The drone's nose hatch is a thin shell, open underneath, that people grip by its flanks and slide forward. It needs a piece that keeps its lower rim in shape and carries four magnets, 10 mm across and 3 mm thick.

Datum: x forward, y left, z up.
- The piece rests on a flat sill at z 150. The sill's own magnets lie flush there at x 200, y ±118.8 and x 340, y ±107.
- Shell, inside: half width 126.75 up to x 235, then 126.75 x √(1 - ((x - 235)/273.75)^1.8). That is at z 150; above it the shell leans in by 2°.
- A cross arch inside the shell ends at x 137.
- A 3 mm high coaming on the sill guides the hatch home. Its outside has a half width of 108.25 up to x 248, then 108.25 x √(1 - ((x - 248)/255.25)^1.8).

It lives outdoors, from -10 to 40 °C. We need 60 a year.

The piece fills the strip between shell and coaming, so it is a flat horseshoe. I laser-cut it from 3 mm birch plywood: the outline needs no tool, and the thickness lets the magnets lie flush on both faces. Rain that seeps in under the shell reaches the rim, since it lies outside the coaming, and bare birch would swell and split there. So the plywood is of a waterproof-glued grade, and is brushed with thin epoxy all over, edges and holes too, before the magnets go in. The surplus is wiped out of the holes, since a magnet has only 0.1 mm all round, and the cured coat is roughened where the shell and the magnets are glued to it.

The outer edge stops about 0.26 mm short of the shell at the rim's lower face and 0.15 mm at its upper face, which leaves a line for epoxy. The inner edge keeps 0.5 mm off the coaming at the flanks, enough to slide and close enough to guide. Between them the rim is 17.7 mm wide along the flanks. It narrows toward the nose, to under 5 mm at the tip, because the coaming runs further forward there.

The magnet seats are 10.2 mm holes right through, directly over the sill's magnets. At the front pair about 2 mm of wood is left on each side, so the magnets are glued in, not pressed. The horseshoe's open back ends at x 137, where it meets the arch.

The model, in build123d:

```python
"""Hatch frame, of waterproof-glued birch plywood, sealed all over with thin epoxy."""

import math
from build123d import *

BOND = 0.18  # epoxy line under a skin
PLAY = 0.2  # on the width of a slot or socket
PLY = 3
SIDES = (1, -1)  # left, right
POD_MID = 150
POD_TOP = 268
POD_BELLY = 17
POD_HALF = 128
NOSE_X, NOSE_LENGTH, NOSE_FULLNESS = 510, 275, 1.8
STERN_X, STERN_LENGTH, STERN_FULLNESS, STERN_CROWN = -554, 330, 1.4, 3.6
POD_WALL = 1.25
STERN_BOND = 0.5
MAGNETS_X = (200, 340)
MAGNET_D = 10
RIM_WIDTH = 18
RIM_SHIFT = 13
ARCH_X, GUTTER, GUTTER_WALL = 134, (10, 7), 1.2


def sind(angle):
    return math.sin(math.radians(angle))


def window(x0, x1, y0, y1, radius=0, mode=Mode.SUBTRACT):
    """A rectangle between two pairs of coordinates, cut from the sketch in hand."""
    with Locations(((x0 + x1) / 2, (y0 + y1) / 2)):
        if radius:
            RectangleRounded(abs(x1 - x0), abs(y1 - y0), radius, mode=mode)
        else:
            Rectangle(abs(x1 - x0), abs(y1 - y0), mode=mode)


def holes(diameter, *places, mode=Mode.SUBTRACT):
    """Circles, cut from the sketch in hand."""
    with Locations(*places):
        Circle(diameter / 2, mode=mode)


def closed(*edges):
    """Edges that follow each other, joined to a loop by straight lines."""
    links = [Edge.make_line(a @ 1, b @ 0) for a, b in zip(edges, edges[1:] + edges[:1]) if (a @ 1 - b @ 0).length > 1e-6]
    return Wire([*edges, *links])


def pod_sizes(x, inset=0.0):
    """Half width, height over the parting and depth under it, at x and inset under the outer skin."""
    nose = max(x - NOSE_X + NOSE_LENGTH, 0) / (NOSE_LENGTH - inset)
    stern = max(STERN_X + STERN_LENGTH - x, 0) / (STERN_LENGTH - inset)
    side = math.sqrt(1 - nose**NOSE_FULLNESS - stern**STERN_FULLNESS)
    crown = math.sqrt(1 - nose**NOSE_FULLNESS - stern**STERN_CROWN)
    return (POD_HALF - inset) * side, (POD_TOP - POD_MID - inset) * crown, (POD_MID - POD_BELLY - inset) * side


def pod_stations(inset):
    turns = [87, 82, 75, 67, 58, 49, 40, 31, 23, 15, 7.5, 0]
    stern, nose = STERN_X + STERN_LENGTH, NOSE_X - NOSE_LENGTH
    middle = [stern + (nose - stern) * k / 11 for k in range(1, 11)]
    return [stern - (STERN_LENGTH - inset) * sind(a) for a in turns] + middle + [nose + (NOSE_LENGTH - inset) * sind(a) for a in turns[::-1]]


def half_beam(x, inset):
    """Half the width of a frame at the parting; the bond line widens toward the stern."""
    return pod_sizes(x, inset)[0] - STERN_BOND * max(1 - (x - STERN_X) / STERN_LENGTH, 0)


def waterline(x0, x1, inset, side=1):
    """The pod's line in plan at the parting, from x0 to x1."""
    stations = [x0, *(x for x in pod_stations(inset) if x0 + 8 < x < x1 - 1), x1]
    return Edge.make_spline([Vector(x, side * half_beam(x, inset)) for x in stations])


def nose_plan(x0, inset):
    """The pod's plan from x0 to the nose."""
    tip = pod_stations(inset)[-1]
    return Face(closed(waterline(x0, tip, inset), waterline(x0, tip, inset, -1).reversed()))


MAGNETS = [(x, side * (pod_sizes(x, POD_WALL + RIM_WIDTH / 2)[0] + 1)) for x in MAGNETS_X for side in SIDES]
SILL_INSET = POD_WALL + BOND + 0.08


def rim_line(x0, width):
    """The pod's plan inside a rim of that width along the flanks; the rim narrows toward the nose."""
    return Pos(RIM_SHIFT, 0) * nose_plan(x0 - RIM_SHIFT, POD_WALL + width)


x0 = ARCH_X + PLY
z = POD_MID
width = RIM_WIDTH
scuppers = False

with BuildPart() as rim:
    with BuildSketch(Plane.XY.offset(z)):
        add(nose_plan(x0, SILL_INSET))
        add(rim_line(x0 - 1, width), mode=Mode.SUBTRACT)
        holes(MAGNET_D + PLAY, *MAGNETS)
        for side in SIDES * scuppers:
            window(x0 - 1, x0 + GUTTER[0] - GUTTER_WALL, side * (POD_HALF - GUTTER[1]), side * POD_HALF)
    extrude(amount=PLY, dir=(0, 0, 1))

result = rim.part
```
